This is the foremost cross frame in a survey drone's pod. It holds the belly in shape, locates the deck above it and carries the front end of the battery tray.

Heights are above the floor; y is from the centre.
- Belly inside at this frame: half width 77.7 at the seam (height 296.7), keel at 247.1, a rounded section between. These hold at the front face; toward the tail each side widens by 0.5 per mm and the keel drops by 0.33 per mm.
- The deck closes in above the seam, to a half width of about 72 at 22 mm above it.
- A seam tape 20 wide and 0.5 thick runs along each side, centred on the seam.
- Battery tray: 4 thick, top at 268, with two tenons 24 wide at y = ±30.
- Tray load at 3 g: 43 N on this frame.
- A pressure sensor, 26 x 18, sticks to the front face, centred at height 280.
- A lead passes over the frame at height 338.
- Yearly need: 150.

A flat piece with an exact outline and two slots suits laser-cut birch plywood; varnish protects it. At 4 mm thick, 43 N on two tenons is only 43 / (2 x 24 x 4) = 0.2 MPa of bearing pressure, so strength decides nothing here.

The outline follows the belly with 0.15 mm left for glue at the front edge. The edge is cut square and the belly widens toward the tail, so at the rear face the gap is about 2 mm at the sides and 1.5 mm at the keel: bond the frame with thickened epoxy, filled in from behind. Above the seam the frame carries on for 22 mm as a full-width band. Its ends are ears that locate the deck when it comes down, and its top still passes under the lead. On each side a recess 22 mm high and 0.6 mm deep clears the seam tape.

The tray's slots are 24.2 x 4.3 mm, so the tenons slide in and set the tray's height without a jig. I cut no windows: the sensor needs a plain face, and nothing has to pass through.

The model, in FreeCAD:

```python
"""Nose frame, drawn flat: x is the brief's y, y is the height above the floor less 366, and z points to the nose from the middle of the thickness. The chine is the line of the seam."""

import math
import FreeCAD as App
import Part
from FreeCAD import Vector

POD_SKIN = 1.3
BOND = 0.15  # glue line between a skin and what is bonded in it
SKIRT = 3  # a skin's room runs this far past its rim
TAPE_W, TAPE_T, TAPE_GAP = 20, 0.5, 0.1  # glass tape laps each seam from inside
FRAME = 4
CHINE_X, CHINE_Z, CHINE_SLOPE = 40, 366, 8.75  # the chine is level behind this point and falls to the nose ahead of it
NOSE_X = 562
POD_END_X = -672
TOP_LEAN, BELLY_LEAN = 6, 3  # degrees either side of the chine
PLAN = ((-750, 18), (-672, 37), (-555, 66), (-470, 87), (-390, 106), (-310, 127), (-230, 143), (-100, 150), (40, 149), (150, 145), (260, 135), (360, 119), (440, 99), (500, 74), (540, 44), (555, 23), (562, 11), (563, 9.3))  # x, half width
KEEL = ((-750, 332, 2.3), (-672, 312, 2.3), (-555, 282, 2.2), (-470, 261, 2.2), (-390, 243, 2.3), (-310, 226, 2.4), (-230, 214, 2.5), (-100, 204, 2.55), (40, 201, 2.55), (150, 201, 2.55), (260, 204, 2.55), (360, 214, 2.5), (440, 231, 2.5), (500, 249, 2.4), (540, 264, 2.2), (555, 271, 2.1), (562, 275.5, 2), (563, 276.2, 2))  # x, z, fullness
FORE_CROWN = ((-120, 62, 9), (-40, 69, 8), (-6, 73, 5.2), (45, 84, 2.35), (97, 94, 2.05), (206, 106, 2), (308, 102, 2), (392, 85, 2), (456, 60, 2), (500, 35, 2), (519, 19, 2), (526, 11, 2), (528, 8.5, 2))  # along the chine, height, fullness
DECK_FROM, DECK_TO = -40, 526
NOSE_FRAME_X = 488
BATTERY_TRAY = (268, 30)
TENON = 24
FRAME_EAR = 22
CHINE = App.Placement(Vector(0, 0, CHINE_Z), App.Rotation())
FORE = App.Placement(Vector(CHINE_X, 0, CHINE_Z), App.Rotation(Vector(0, 1, 0), CHINE_SLOPE))


def sin(degrees):
    return math.sin(math.radians(degrees))


def cos(degrees):
    return math.cos(math.radians(degrees))


def tan(degrees):
    return math.tan(math.radians(degrees))


def last_before(values, x):
    """Index of the last of the rising values that is not above x."""
    return sum(value <= x for value in values) - 1


def along(rows, x):
    """The row at x, on smooth curves that pass through the given rows and never overshoot them."""
    k = min(max(last_before([row[0] for row in rows], x), 0), len(rows) - 2)
    step = rows[k + 1][0] - rows[k][0]
    t, values = (x - rows[k][0]) / step, []
    for i in range(1, len(rows[0])):
        rates = [(b[i] - a[i]) / (b[0] - a[0]) for a, b in zip(rows, rows[1:])]
        slopes = [rates[0], *(2 * p * q / (p + q) if p * q > 0 else 0 for p, q in zip(rates, rates[1:])), rates[-1]]
        values.append((1 + 2 * t) * (1 - t) ** 2 * rows[k][i] + t * (1 - t) ** 2 * step * slopes[k] + t * t * (3 - 2 * t) * rows[k + 1][i] + t * t * (t - 1) * step * slopes[k + 1])
    return values


def arch(half, rim, peak, fullness, lean, skirt=0):
    """Points (y, z) at even steps round half a section, from its rim over its peak; fullness 2 is an ellipse, 5 nearly square."""
    high = peak - rim
    inset = min(tan(lean) * abs(high), 0.4 * half)
    rises = [sin(k / 2) ** (2 / fullness) for k in range(181)]
    fine = [((half - inset * rise) * abs(cos(k / 2)) ** (2 / fullness), rim + high * rise) for k, rise in enumerate(rises)]
    if skirt:
        fine = [(half + tan(lean) * skirt, rim - math.copysign(skirt, high)), *fine]
    run = [0]
    for a, b in zip(fine, fine[1:]):
        run.append(run[-1] + math.dist(a, b))
    points = []
    for s in (run[-1] * k / 10 for k in range(10)):
        i = last_before(run, s)
        points.append(tuple(a + (b - a) * (s - run[i]) / (run[i + 1] - run[i]) for a, b in zip(fine[i], fine[i + 1])))
    return [*points, (0, peak), *((-y, z) for y, z in reversed(points))]


def inside(lines, x, wall):
    """A section's sizes (half width, rim, peak, fullness) at x, a wall's thickness further in."""
    (half, rim, peak, fullness), ahead, behind = lines(x), lines(x + 0.5), lines(x - 0.5)
    return half - wall * math.hypot(1, ahead[0] - behind[0]), rim, peak - math.copysign(wall * math.hypot(1, ahead[2] - behind[2]), peak - rim), fullness


def stations(lines, start, end, step):
    """Places along x, closer together where the outline turns in."""
    places = [start]
    while places[-1] < end:
        slope = abs(lines(places[-1] + 0.5)[0] - lines(places[-1] - 0.5)[0])
        places.append(places[-1] + step / (1 + 2.5 * slope + slope ** 2))
    return [start + (x - start) * (end - start) / (places[-1] - start) for x in places]


def hull(rows, lean, skirt):
    """The smooth skin of a half body through rows (x, half width, rim, peak, fullness), open at its ends."""
    wires = []
    for x, *sizes in rows:
        points = [Vector(x, y, z) for y, z in arch(*sizes, lean, skirt)]
        curve = Part.BSplineCurve()
        curve.interpolate(Points=points, Parameters=[float(k) for k in range(len(points))])
        wires.append(Part.Wire([curve.toShape(), Part.makeLine(points[-1], points[0])]))
    return Part.makeLoft(wires, False, False, False, 8)


def chine_z(x, blend=0):
    """Height of the chine over its level part, with its kink rounded over about the blend."""
    ahead = x - CHINE_X
    return -tan(CHINE_SLOPE) * (blend * math.log1p(math.exp(ahead / blend)) if blend else max(ahead, 0))


def belly_lines(x):
    keel, fullness = along(KEEL, x)
    return along(PLAN, x)[0], chine_z(x, 30), keel - CHINE_Z, fullness


def fore_lines(s):
    return (along(PLAN, CHINE_X + s * cos(CHINE_SLOPE))[0], 0, *along(FORE_CROWN, s))


def belly_body(wall):
    rows = [(x, *inside(belly_lines, x, wall)) for x in stations(belly_lines, POD_END_X - 70, NOSE_X, 42)]
    return hull(rows, BELLY_LEAN, 6 + SKIRT)


def fore_body(wall):
    rows = [(s, *inside(fore_lines, s, wall)) for s in stations(fore_lines, DECK_FROM - 70, DECK_TO, 24)]
    return hull(rows, TOP_LEAN, SKIRT)


def pod_rooms():
    """The inside of the belly, and of the fore deck."""
    return belly_body(POD_SKIN), fore_body(POD_SKIN).transformed((CHINE.inverse() * FORE).toMatrix())


def lining(rooms, x, seam, rise, depth):
    """The point (y, z) at this depth inside the left wall of a lower and an upper shell, so far above their seam."""
    ray = Part.LineSegment(Vector(x, 0, seam + rise), Vector(x, 200, seam + rise))
    hits = []
    for room, way in zip(rooms, (-1, 1)):
        if way * rise >= 0:
            found = [(p.Y, surface) for surface in (face.Surface for face in room.Faces) for p in ray.intersectCS(surface)[0]]
            hits.append(max(found, key=lambda hit: hit[0]))
    y, surface = min(hits, key=lambda hit: hit[0])
    normal = surface.normal(*surface.parameter(Vector(x, y, seam + rise)))
    return y - depth / abs(normal.y), seam + rise


def plate(points):
    """A flat piece of the frame's thickness with these corners."""
    corners = [Vector(y, z, -FRAME / 2) for y, z in points]
    return Part.Face(Part.makePolygon([*corners, corners[0]])).extrude(Vector(0, 0, FRAME))


def frame_outline(x):
    """Fits the belly and the shell above the chine, at the narrower of its two faces. It ends in ears that locate the fore deck. A recess on each side takes the seam tape."""
    x += math.copysign(FRAME / 2, x)
    rooms = pod_rooms()
    seam = chine_z(x)

    points = [Vector(y, z, 0) for y, z in arch(*inside(belly_lines, x, POD_SKIN + BOND), BELLY_LEAN)]
    below = Part.BSplineCurve()
    below.interpolate(Points=points)
    belly = Part.Face(Part.Wire([below.toShape(), Part.makeLine(points[-1], points[0])]))
    frame = belly.extrude(Vector(0, 0, FRAME / 2)).fuse(belly.extrude(Vector(0, 0, -FRAME / 2)))

    ear = [lining(rooms, x, seam, rise, BOND) for rise in (-TAPE_W / 4, TAPE_W / 2, (TAPE_W / 2 + FRAME_EAR) / 2, FRAME_EAR)]
    frame = frame.fuse(plate([*ear, *((-y, z) for y, z in reversed(ear))])).removeSplitter()

    # room for both side tapes
    recess = [lining(rooms, x, seam, (TAPE_W + 2) * k / 4, TAPE_GAP + TAPE_T + BOND) for k in range(-2, 3)]
    recess += [(200, recess[-1][1]), (200, recess[0][1])]
    for way in (1, -1):
        frame = frame.cut(plate([(way * y, z) for y, z in recess]))
    return frame


part = frame_outline(NOSE_FRAME_X)

z, y = BATTERY_TRAY
width, height = TENON + 0.2, FRAME + 0.3
for way in (1, -1):
    corner = Vector(way * y - width / 2, z - FRAME / 2 - CHINE_Z - height / 2, -FRAME / 2)
    part = part.cut(Part.makeBox(width, height, FRAME, corner))

result = part.removeSplitter()
Part.show(result)
```
